- Rear wall of the sheet-metal head that carries a truck's navigation lidar. It also ties the head to the mast, so that the lidar stands still.
- Datum: centreline and the head's lower edge (z = 0).
- Head sides: 2 mm sheets, inner faces 86 mm off centre, welded to this part. The lid lies at z = 202.
- Mast crossmember: a flat face directly behind, from z = 116 to 196, with M5 threads 104 mm off centre at z = 130 and 182. Post and mast are welded separately, so expect up to 1 mm of mismatch.
- Sounder inside the head: two M4 screws on the centreline, at z = 64 and 136.
- Loads are small: driving vibration and braking up to about 0.25 g.
- One per truck, 300 a year.

The mast's threads lie outside the head, 104 mm off centre against its 88 mm half-width. So the back wall grows an ear on each side, from z = 116 to 196, which matches the crossmember's face. Wall and ears are one flat plate, and no bracket can work loose between lidar and mast.

I use 5 mm S235 where the head's shell and sides are 2 mm. The ears then stay stiff, and the sounder's M4 screws get a proper thread in the plate itself.

The tie holes are 7 mm for M5 screws. That gives 1 mm sideways, up and down, which takes up the mismatch between post and mast in the plate's plane, and wide washers cover them. Fore and aft the holes give nothing: there, shim the post's foot until the ears clear the crossmember, and fill any gap that is left with shims round the screws before they are tightened. Below the ears the plate is 172 mm wide and fits between the side sheets; at the top it widens to their outer faces. It is laser cut, tapped, welded in and powder coated.

The model, in CadQuery:

```python
"""Head back. Its two ears are screwed to the crossmember.

Drawn lying flat: x runs across from the centreline, y is the height above the floor, with the head's lower edge at y = 1910.
The face at z = 0 lies against the crossmember.
"""

import cadquery as cq

SIDES = (1, -1)
MAST_TOP = 2106
CROSS_H = 80
POST_TOP = 1906
CAP_T = 4
HEAD_HALF = 88
HEAD_T = 2
HEAD_TOP = 2112
HEAD_Z = POST_TOP + CAP_T
HEAD_BACK_T = 5
HEAD_EAR_X, HEAD_TIES = 116, [(s * 104, z) for s in SIDES for z in (2040, 2092)]
TIE_HOLE = 7
SOUNDER_Z = 2010


def both_sides(half):
    return half + [(-x, y) for x, y in reversed(half)]


SOUNDER_SCREWS = [(0, -36), (0, 36)]

inside, under = HEAD_HALF - HEAD_T, MAST_TOP - CROSS_H
outline = both_sides([
    (inside, HEAD_Z),
    (inside, under),
    (HEAD_EAR_X, under),
    (HEAD_EAR_X, MAST_TOP),
    (HEAD_HALF, MAST_TOP),
    (HEAD_HALF, HEAD_TOP),
])

back = (
    cq.Workplane("XY")
    .polyline(outline)
    .close()
    .pushPoints(HEAD_TIES)
    .circle(TIE_HOLE / 2)
    .pushPoints([(x, y + SOUNDER_Z) for x, y in SOUNDER_SCREWS])
    .circle(4 / 2)
    .extrude(HEAD_BACK_T)
    .edges("|Z and (<X or >X)")
    .fillet(4)
)

result = back
```
